Needed: 18,000 a year, three in each of a robot's six joint brakes. The brake is a stack on the motor shaft, and these pieces turn with the shaft and pass the clamping force on.

- Shaft: Ø24.9 with two flats 23 mm apart. The pieces must slide along it as the facings wear.
- One lies under a wave spring (26 x 34 mm) on a 25 x 28 spacer. One lies between that spring and a friction facing (25.2 x 37 mm). One lies between the other facing and a retaining ring that reaches only to Ø29.5.
- Clamping force up to 380 N; each facing passes on up to 2.1 N m.
- The stack starts in a recess of Ø39.
- All three places take the same piece.

The force arrives on a narrow ring or on a few wave crests and has to leave over a facing 37 mm wide. A thin washer would dish. Thickness prevents that, not hardness, for soft and hard steel are equally stiff: at 1.21 mm the rim bends by only a few hundredths of a millimetre under 380 N. I stamp it from hard spring steel strip for the sake of the flats, whose edges would batter in soft steel. One die makes all 18,000.

The outside is Ø37, so the whole facing is backed and 1 mm stays free in the recess. The hole copies the shaft: Ø25.1 with two flats 23.1 mm apart. That is 0.05 mm of play at each flat, enough to slide and little enough to limit rattle when the motor reverses.

The flats take the torque without a key or tabs. 2.1 N m over contacts about 9 mm apart puts some 230 N on each flat, which hard strip bears on its edge.

The model, in build123d:

```python
"""Clutch washer."""

from build123d import *

class Sizes:
    """A set of named sizes."""

    def __init__(self, **sizes):
        vars(self).update(sizes)


BEARING = Sizes(bore=12.5, r=18.5, width=7, race=14.4, ball=1.3, boss=20.5, under=4.2)  # 6805 on the motor shaft; under: its depth below the brake floor
SHAFT = Sizes(bore=9, nose=11, rotor=14, collar=15, tail=12.45, flats=23, groove=11.95, groove_width=1.3, top=12.8)
CLUTCH = Sizes(r=18.5, recess=2.2, spacer=2.5, washer=1.21, facing=1, spring=(13, 17), free=3.7, fitted=2.4, play=0.05)
CLUTCH.spring_at = CLUTCH.spacer + CLUTCH.washer - BEARING.under
RATCHET = Sizes(at=CLUTCH.spring_at + CLUTCH.fitted + CLUTCH.washer + CLUTCH.facing, thick=1.9, bore=12.6, tip=27, teeth=3, root=7, land=3)
CLUTCH.top = RATCHET.at + RATCHET.thick + CLUTCH.facing + CLUTCH.washer

with BuildSketch() as bore:
    Circle(SHAFT.tail + 2 * CLUTCH.play)
    Rectangle(2 * CLUTCH.r, SHAFT.flats + 2 * CLUTCH.play, mode=Mode.INTERSECT)
with BuildPart() as washer:
    with BuildSketch():
        Circle(CLUTCH.r)
        add(bore.sketch, mode=Mode.SUBTRACT)
    extrude(amount=CLUTCH.washer)

result = washer.part
```
